Please design the holder for a depth camera on a robot gripper. Datum: gripper axis at the rear face of its frame, z towards the fingertips, x towards the camera.

The frame's nose is 64 mm wide and ends at x = 22. It has two 3.4 mm screw holes at x = 15, y = ±27, with seats for the heads 2.5 mm in front of the rear face. The gripper's drive, 44 mm square with corner radius 10, fills the middle behind that face.

The camera is 80 mm long in y and 23 mm square, and weighs 65 g. Its centre is at x = 48, y = -8, z = -19, with its view tilted 30 degrees towards the axis. Two M3 threads, 6 mm deep, are in the side facing the drive, 22.5 mm either side of its centre. Nothing may stand in front of the lens, and the lead leaves at the +y end. The arm moves quickly and may bump things. Yearly quantity is 100.

The drive fills the middle between the two screw holes, so the bracket straddles it on two legs with 0.3 mm of play. Each leg is 9.7 mm wide and has a 2.3 mm pilot hole, 12 mm deep, for a 2.9 x 13 mm tapping screw through the frame.

The legs join a sloping pad of 56 x 23 mm, 3.5 mm thick, which sets the 30-degree tilt. M3 x 8 screws go through it and engage 4.5 mm of the camera's 6 mm threads. Their heads stand in the open behind the pad, 1.3 mm clear of the body that joins it to the legs. The pad is shorter than the camera, so the end with the lead stays free, and all of the bracket lies behind the frame's rear face, out of view.

The load is a 65 g camera and the odd knock, which PA12 takes. The tilted pad and the cut-out for the drive would need several set-ups to mill. Printed from nylon powder they need none, and 100 a year would not repay a mould.

CAD program (build123d, mm):

```python
"""Camera bracket. Straddles the gripper's module on two legs."""

import math
from types import SimpleNamespace
from build123d import *

CLEARANCE = {2: 2.4, 2.5: 2.9, 3: 3.4, 4: 4.5, 5: 5.5, 6: 6.6}
COUNTERBORE = {2: 4.4, 2.5: 5, 3: 6, 4: 8, 5: 9.5}
PILOT_HOLE = {2.2: 1.7, 2.9: 2.3}
SLIP = 0.02
PRINT_PLAY = 0.3
SOCKET_H = 5.2
SOCKET_INSET = 3.5
MOTOR_SOCKET_H = 3.4
COVER_T = 10
BOARD_T = 1.2


def square(pitch):
    return [(x * pitch / 2, y * pitch / 2) for x, y in ((1, 1), (-1, 1), (-1, -1), (1, -1))]


def polar(r, angle):
    return r * math.cos(math.radians(angle)), r * math.sin(math.radians(angle))


def bolt_circle(d, count, start=0):
    return [polar(d / 2, start + 360 * k / count) for k in range(count)]


def module_size(**sizes):
    m = SimpleNamespace(**sizes)
    m.split_z, m.flange_z = m.gear_z - m.flange_t / 2, m.gear_z - m.flange_t
    m.stack_z = m.flange_z - 0.5 - m.coil
    m.cover_z = m.rotor_z - 3
    m.board_z, m.back_z = m.cover_z - 1 - BOARD_T, m.cover_z - COVER_T
    m.socket_x, m.socket_z = m.side / 2 - SOCKET_INSET, m.board_z - SOCKET_H / 2
    m.motor_z, m.seat_d = m.board_z - MOTOR_SOCKET_H / 2, m.roller_od + SLIP
    m.ties, m.posts = square(m.tie_pitch), [(s * m.post_x, s * (m.room_w / 2 - 3.5)) for s in (1, -1)]
    m.screws, m.drive_pins = bolt_circle(m.circle, m.count, 180 / m.count), bolt_circle(m.circle, 2)
    m.ribs, m.stop = bolt_circle(m.roller_od - 2, 2, 90), [(side * m.stop_r, 0) for side in m.stop_sides]
    return m


SMALL = module_size(name="Small", side=44, corner=10, tie_pitch=33, tie=2.5, roller_id=20, roller_od=31, hub_d=23.5, hub_h=0,
                    gear_z=-12, flange_t=2, flange_d=41, bore=39.5, stage_d=18, stage_z=-17, gears=((5.4, 27), (3.6, 14.4)), ratio=30,
                    stator_id=21, stator_od=34, stack=6, coil=1.5, slots=12, rotor_od=38.5, rotor_z=-26, disc_t=2,
                    circle=14, count=4, screw=3, screw_l=8, grip=2.5, pin=2.5, stop_d=2.5, stop_l=8, stop_in=5.5, stop_r=18.7, stop_sides=(-1,), groove=2.4,
                    room_w=31, room_h=7.8, post_x=0, rated_amps=1.4, amps=4, rated=3.5, peak=10, speed=220)
FRAME_NOSE_W = 64
CAMERA_L, CAMERA_SIDE, CAMERA_SCREWS, CAMERA_AT, CAMERA_TILT = 80, 23, (-22.5, 22.5), (48, -8, -19), 30
BRACKET_W, BRACKET_T, BRACKET_LEG, BRACKET_SCREWS = 56, 3.5, 13, [(15, -27), (15, 27)]


def boss(d, z0, z1, at=((0, 0),), on=Plane.XY, mode=Mode.ADD):
    with Locations(*[on.location * Pos(x, y, (z0 + z1) / 2) for x, y in at]):
        Cylinder(d / 2, abs(z1 - z0), mode=mode)


def bore(d, z0, z1, at=((0, 0),), on=Plane.XY):
    boss(d, z0, z1, at, on, Mode.SUBTRACT)


def block(x, y, z, on=Plane.XY, mode=Mode.ADD):
    with Locations(on.location * Pos(*[sum(span) / 2 for span in (x, y, z)])):
        Box(*[abs(b - a) for a, b in (x, y, z)], mode=mode)


def slab(sketch, z0, z1, on=Plane.XY, mode=Mode.ADD):
    extrude(sketch.moved(on.offset(min(z0, z1)).location), abs(z1 - z0), dir=on.z_dir, mode=mode)


def pocket(sketch, z0, z1, on=Plane.XY):
    slab(sketch, z0, z1, on, Mode.SUBTRACT)


def rounded_box(w, h, r, at=(0, 0)):
    with BuildSketch() as s:
        with Locations(at):
            RectangleRounded(w, h, r)
    return s.sketch


def outline(points, r=0):
    with BuildSketch() as s:
        with BuildLine():
            Polyline(*points, close=True)
        make_face()
        if r:
            fillet(s.vertices(), r)
    return s.sketch


ALONG_X = Plane.YZ  # its x, y, z are the piece's y, z, x
ALONG_Y = Plane.ZX  # its x, y, z are the piece's z, x, y
WRIST_CAMERA = Plane(Pos(*CAMERA_AT) * Rot(0, -CAMERA_TILT, 0))


def camera_pad(camera):
    """The plate that a camera's side is screwed to, and the room that the camera takes."""
    half, across = CAMERA_SIDE / 2, Plane(camera.location * ALONG_X.location)
    slab(rounded_box(BRACKET_W, CAMERA_SIDE, 3), -half - BRACKET_T, -half, across)
    block((-half, 3 * half), (-CAMERA_L, CAMERA_L), (-2 * half, half + 1), camera, Mode.SUBTRACT)
    bore(CLEARANCE[3], -half - BRACKET_T, -half, [(y, 0) for y in CAMERA_SCREWS], across)
    bore(COUNTERBORE[3] + 0.5, -half - BRACKET_T - 8, -half - BRACKET_T, [(y, 0) for y in CAMERA_SCREWS], across)


back, half = SMALL.side / 2 + PRINT_PLAY, FRAME_NOSE_W / 2
with BuildPart() as p:
    slab(outline([(0, back - BRACKET_LEG), (0, back + 3), (-15, back + 10), (-23, back + 15), (-23, back + 9), (-BRACKET_LEG, back - BRACKET_LEG)]), -half, half, ALONG_Y)
    pocket(rounded_box(2 * back, 2 * back, SMALL.corner), SMALL.back_z, 0)
    camera_pad(WRIST_CAMERA)
    bore(PILOT_HOLE[2.9], -12, 0, BRACKET_SCREWS)

result = p.part
```
